Where two links of a robot arm meet, this part closes the joint's edge against coffee, milk and fingers, and hides the screws there. It sits in a step round the link: 95.4 mm in diameter and 9 mm wide, beside a link surface of 100 mm diameter. On some links the step is broken by pockets 12.4 mm wide that hold screw heads, which stay just below its surface. The next link turns 0.5 mm away from the step's open side. The part carries no load but must stay put when wiped, and must come off by hand to reach the screws. It may touch gear grease. There are 240 to make a year.

A closed rubber ring needs no fastener: it is stretched over the link and grips the step by itself. It is moulded with a 93.8 mm bore, so on the 95.4 mm step it stays stretched by 1.7%. That holds it in place, yet a thumb can still roll it off.

The section is 9 × 2.8 mm. The width fills the step, and only a thin lip enters the 0.5 mm gap to the turning link. The thickness bridges the screw pockets and leaves the band about 0.5 mm proud of the link, as a soft edge. The outer corners have 0.3 mm chamfers.

A plain band would keep fingers out but not coffee or milk: the 0.5 mm gap would stay open all round, and the screw pockets open into it. So the edge toward the gap has a lip 0.3 mm thick that starts at the bore, slants outward at 45° and reaches 1 mm beyond the edge. Stretching makes the band 0.1 mm narrower, which leaves the lip to bend by 0.4 mm against the face of the next link; it still touches if the band is moulded 0.2 mm too narrow. From the outer part of the edge it would miss that face, as the band stands proud of the links. The band goes on with the lip toward the gap. The lip rubs as the joint turns, so it gets a smear of grease at fitting, and a worn band is changed by hand.

NBR stands grease as well as coffee and milk. Compression moulding needs only a simple two-part tool, which 240 a year can bear, and leaves no joint in the ring. The lip is thin enough to bend out of its slanting groove in the tool.

The model, in build123d:

```python
"""Large band."""

import math
from dataclasses import dataclass, replace
from build123d import *

PLATE_T, SPIGOT_H, HOUSING_FLANGE_T = 3, 1.5, 3
SPIGOT_GAP = 0.5  # beyond each spigot of the bearing plate, so that only its flange seats
SPRING_ROOM = 1.5
ORING_SEAT = 0.8
TUBE_WALL = 0.75
BRAKE_FOOT = 3.5
POST_H = 11
LEAD_R = 26
SENSOR_H = 0.9
AIR_GAP = 0.5
BAND_W = 9
BAND_T = 2.8
BAND_STEP = 2.3
BAND_STRETCH = 0.015
LIP_T = 0.3
LIP_REACH = 1  # beyond the band's edge: across the gap, and bent against the next link's face


@dataclass(frozen=True)
class Core:
    """What the joint's hollow shaft decides."""
    name: str
    shaft: str
    bearing: str
    journal: float
    bearing_d: float
    bearing_w: float
    inner_ring_d: float
    seal_d: float
    seal_w: float
    rotor_seat: float
    end_seat: float
    shaft_bore: float
    tube_bore: float
    tube_bearing: str
    tube_journal: float
    gear_len: float
    stator_len: float
    brake_nm: float
    lead_r: float
    preload: float  # N; more than the wave generator's thrust at peak torque

    plate_z = property(lambda c: -c.gear_len - PLATE_T)
    seat_z = property(lambda c: c.plate_z - HOUSING_FLANGE_T)
    stator_top = property(lambda c: c.plate_z - SPIGOT_H - SPIGOT_GAP)
    stator_end = property(lambda c: c.stator_top - c.stator_len)
    floor_z = property(lambda c: c.stator_end - 1)
    back_z = property(lambda c: c.floor_z - c.bearing_w - SPRING_ROOM - 1)
    board_z = property(lambda c: c.back_z - BRAKE_FOOT - POST_H)
    track_z = property(lambda c: c.board_z + SENSOR_H + AIR_GAP)
    nose_seal_d = property(lambda c: c.end_seat + 6)
    seal_top = property(lambda c: ORING_SEAT + c.seal_w)
    tube_d = property(lambda c: c.tube_bore + 2 * TUBE_WALL)
    tube_bearing_d = property(lambda c: c.tube_journal + 6)


@dataclass(frozen=True)
class Size:
    name: str
    core: Core
    ring_d: float  # the links at the seam
    gear: int  # hat-type strain wave unit of this size, with its standard bolt circles
    gear_d: float
    output_d: float
    spline_d: float
    fix_pcd: float
    fix_count: int
    output_pcd: float
    output_count: int
    oring: float  # bore of the O-ring under the fixed ring
    output_oring: float
    stator_d: float
    stator_bore: float
    motor_nm: float
    amps: float
    gear_nm: float  # the mean load that the reducer bears
    rated: float
    peak: float
    speed: float

    body_d = property(lambda s: s.fix_pcd - 6)  # housing and output flange pass inside the screw heads
    pitch = property(lambda s: 360 / s.output_count)
    step_d = property(lambda s: s.ring_d - 2 * BAND_STEP)


WIDE = Core("Wide", "Wide", "6805", journal=25, bearing_d=37, bearing_w=7, inner_ring_d=28.8, seal_d=32, seal_w=4, rotor_seat=28, end_seat=22,
            shaft_bore=20, tube_bore=15, tube_bearing="6703", tube_journal=17, gear_len=25, stator_len=18, brake_nm=1, lead_r=LEAD_R, preload=200)
LONG = replace(WIDE, shaft="Long", stator_len=24)
LARGE = Size("Large", LONG, ring_d=100, gear=20, gear_d=90, output_d=70, spline_d=50, fix_pcd=84, fix_count=12, output_pcd=62, output_count=16,
             oring=72, output_oring=54, stator_d=70, stator_bore=42, motor_nm=1, amps=4.6, gear_nm=61, rated=61, peak=102, speed=90)


def chamfered(outline):
    """The corners of an outline; a third number at a corner is its chamfer."""
    points = []
    for before, (r, z, *size), after in zip(outline[-1:] + outline[:-1], outline, outline[1:] + outline[:1]):
        corner = Vector(r, z)
        cuts = [corner + (Vector(*other[:2]) - corner).normalized() * size[0] for other in (before, after)] if size else [corner]
        points += [(round(p.X, 6), round(p.Y, 6)) for p in cuts]
    return list(dict.fromkeys(points))


def turned(outline, on=Plane.XY):
    """An outline of (radius, z), revolved about the plane's normal."""
    with BuildPart() as part:
        with BuildSketch(Plane(on.origin, on.x_dir, -on.y_dir)):
            Polygon(*chamfered(outline), align=None)
        revolve(axis=Axis(on.origin, on.z_dir))
    return part.part


size = LARGE
width = BAND_W

inner = math.floor(size.step_d * (1 - BAND_STRETCH) * 5) / 10  # as moulded; it is stretched on

# z = 0 is the edge toward the gap; the lip slants outward from the bore at 45 degrees
root = LIP_T * math.sqrt(2)
lip = [(inner, 0), (inner + LIP_REACH, -LIP_REACH), (inner + LIP_REACH + root, -LIP_REACH), (inner + root, 0)]

result = turned([*lip, (inner + BAND_T, 0, 0.3), (inner + BAND_T, width, 0.3), (inner, width)])
```
